The tilt shaft of an outdoor camera head ends short of the casing's right wall, and its last bearing needs carrying from that wall. All depths run inward from the wall's outer face.

- Wall: recess 104 mm across and 6 deep, then a 76 mm bore to depth 13. Four M4 threads at 44.5 mm radius run from the recess's floor right through to the casing's inside.
- Bearing: 35 × 62 × 14, between depths 49 and 63, already pressed on the shaft. The shaft's tip is at 48.
- Load: up to 700 N radially. The shaft is located at its other end, so the outer ring here must be free to slide as casing and shaft expand.

Jets of water hit the outside. The piece is fitted last, from outside, and must come off again after years in place. 80 a year.

The bearing sits deep inside, so the support is a closed cup, turned from 6061 bar. One piece does three jobs: cover, spigot and bearing seat.

The 102 mm flange is 6 mm thick and fills the recess flush. Metal-to-metal contact there sets the cup square, and liquid sealant in the joint keeps the water jets out. A 75.94 mm spigot centres it in the 76 mm bore; beyond that the outside tapers to 70 mm, so it enters easily.

The seat is 62.03 mm, which lets the outer ring slide. It is 19 mm deep for a 14 mm bearing, leaving 2 mm at the mouth and 3 behind. The wall round it is 4 mm. A 5 mm floor closes the outside, so no shaft seal is needed here.

Four countersunk M4 screws hold it. Their threads open into the casing, so medium-strength threadlocker on each thread and sealant under each head keep water from following them in. Two more M4 threads in the flange take jacking screws, because a close spigot that has sat outdoors won't pull out by hand.

The part in build123d (millimetres):

```python
"""Tail support."""

import math
from build123d import *

CLEAR = {2: 2.4, 3: 3.4, 4: 4.5, 5: 5.5, 6: 6.6, 8: 9}
LEAD_IN = 0.5
PLAY = 0.06
BODY_RIGHT = 109
TAIL_D = 76
TAIL_FLANGE = (102, 6)
TAIL_SCREW_R = 44.5
TAIL_END = 44
TAIL_FLOOR = 5
TAIL_PILOT = 16
TAIL_CUP_D = 70
FLOAT = 0.03
TAIL_BEARING = (35, 62, 14)
DOWN = (Align.CENTER, Align.CENTER, Align.MAX)
SUB = Mode.SUBTRACT


def polar(r, angle):
    return r * math.cos(math.radians(angle)), r * math.sin(math.radians(angle))


def circle_of(r, count, start=0):
    return [polar(r, start + 360 * k / count) for k in range(count)]


def outline(*corners):
    """A polygon of (x, y) or (x, y, radius) corners."""
    with BuildSketch() as shape:
        Polygon(*[c[:2] for c in corners], align=None)
        for x, y, *radius in corners:
            if radius and radius[0]:
                fillet(shape.vertices().sort_by_distance((x, y, 0))[0], radius[0])
    return shape.sketch


def turned(profile, mode=Mode.ADD):
    """Revolves a profile of (radius, z) about Z."""
    revolve(Plane.XZ.from_local_coords(outline(*profile)), Axis.Z, mode=mode)


def on(plane, level, spots, flip=False):
    """Places on a face, their z pointing out of it."""
    return [plane.location * Location((a, b, level), (180 * flip, 0, 0)) for a, b in spots]


def drill(places, d, depth, point=False):
    with Locations(*places):
        Cylinder(d / 2, depth, align=DOWN, mode=SUB)
        if point:
            with Locations((0, 0, -depth)):
                Cone(0, d / 2, 0.3 * d, align=DOWN, mode=SUB)


def countersink(places, m, depth, sunk=0.0):
    drill(places, CLEAR[m], depth)
    with Locations(*places):
        Cone(0, 1.15 * m + sunk, 1.15 * m + sunk, align=DOWN, mode=SUB)


def tail_profile():
    r, cup, (flange, thick), seat, length = TAIL_D / 2 - PLAY / 2, TAIL_CUP_D / 2, TAIL_FLANGE, (TAIL_BEARING[1] + FLOAT) / 2, BODY_RIGHT - TAIL_END
    return [(0, 0), (flange / 2 - LEAD_IN, 0), (flange / 2, LEAD_IN), (flange / 2, thick), (r, thick), (r, TAIL_PILOT), (cup, TAIL_PILOT + 8), (cup, length - 1), (cup - 1, length),
            (seat + 1, length), (seat, length - 1), (seat, length - 19), (seat - 1, length - 19), (seat - 1, TAIL_FLOOR), (0, TAIL_FLOOR)]


with BuildPart() as support:
    turned(tail_profile())
    countersink(on(Plane.XY, 0, circle_of(TAIL_SCREW_R, 4, 45), True), 4, TAIL_FLANGE[1])
    drill(on(Plane.XY, 0, circle_of(TAIL_SCREW_R, 2), True), 4, TAIL_FLANGE[1])  # threads for two jacking screws

result = support.part
```
